The iron of a 1.2 kVA mains transformer, which lies flat on two supports. The datum is its centre; x runs across and y along the coil's axis.
- Primary: 240 turns on 240 V, 50 Hz. Flux density at most 1.5 T.
- The coil comes on a finished bobbin: bore 58.6 x 61 mm (61 upright), 86 mm long, cheeks 114.6 mm wide.
- Four M6 bolts pass through from above at x = ±72.5, y = ±58.
- Room: 190 x 155 mm in plan.
- Loss in the iron below 40 W, as only convection cools it.
- Surroundings: dry air, up to 45 °C outside the case.
- 800 a year.

Stamped E and I sheets of 0.5 mm are laced into the wound bobbin from alternate ends, which keeps the joints' air gaps small. Thin sheets keep eddy currents down.

The centre leg is 58 mm wide and the stack 60 mm high, so it slides into the bore with 0.6 and 1 mm of play. Iron fills about 96% of the stack, and the sheets' coating and unevenness take the rest. The flux density is 240 / (4.44 x 50 x 240 x 0.96 x 0.00348) = 1.35 T. Each outer leg carries half the flux and so needs half the width, 29 mm.

The windows are 29 x 87 mm, which leaves 0.7 mm beside the bobbin's cheeks and 1 mm along its length. Overall the core measures 174 x 145 mm and weighs about 8.9 kg. At some 3.2 W/kg it loses 28 W.

The bolt holes lie in the corners, at the middle of the legs. At 7.5 mm they are wide for M6, as many loose sheets never line up exactly.

CAD program (build123d, mm):

```python
"""Core."""

from build123d import *

CLEAR = {2.5: 2.9, 3: 3.4, 4: 4.5, 6: 7.5}  # clearance holes
TONGUE = 58
STACK = 60
LEG = TONGUE / 2
CORE_HOLES = [(a * 2.5 * LEG, b * 2 * LEG) for a in (-1, 1) for b in (-1, 1)]
CUT = Mode.SUBTRACT

with BuildPart() as core:
    with BuildSketch():
        Rectangle(6 * LEG, 5 * LEG)
        with GridLocations(3 * LEG, 0, 2, 1):
            Rectangle(LEG, 3 * LEG, mode=CUT)
        with Locations(CORE_HOLES):
            Circle(CLEAR[6] / 2, mode=CUT)
    extrude(amount=STACK / 2, both=True)

result = core.part
```
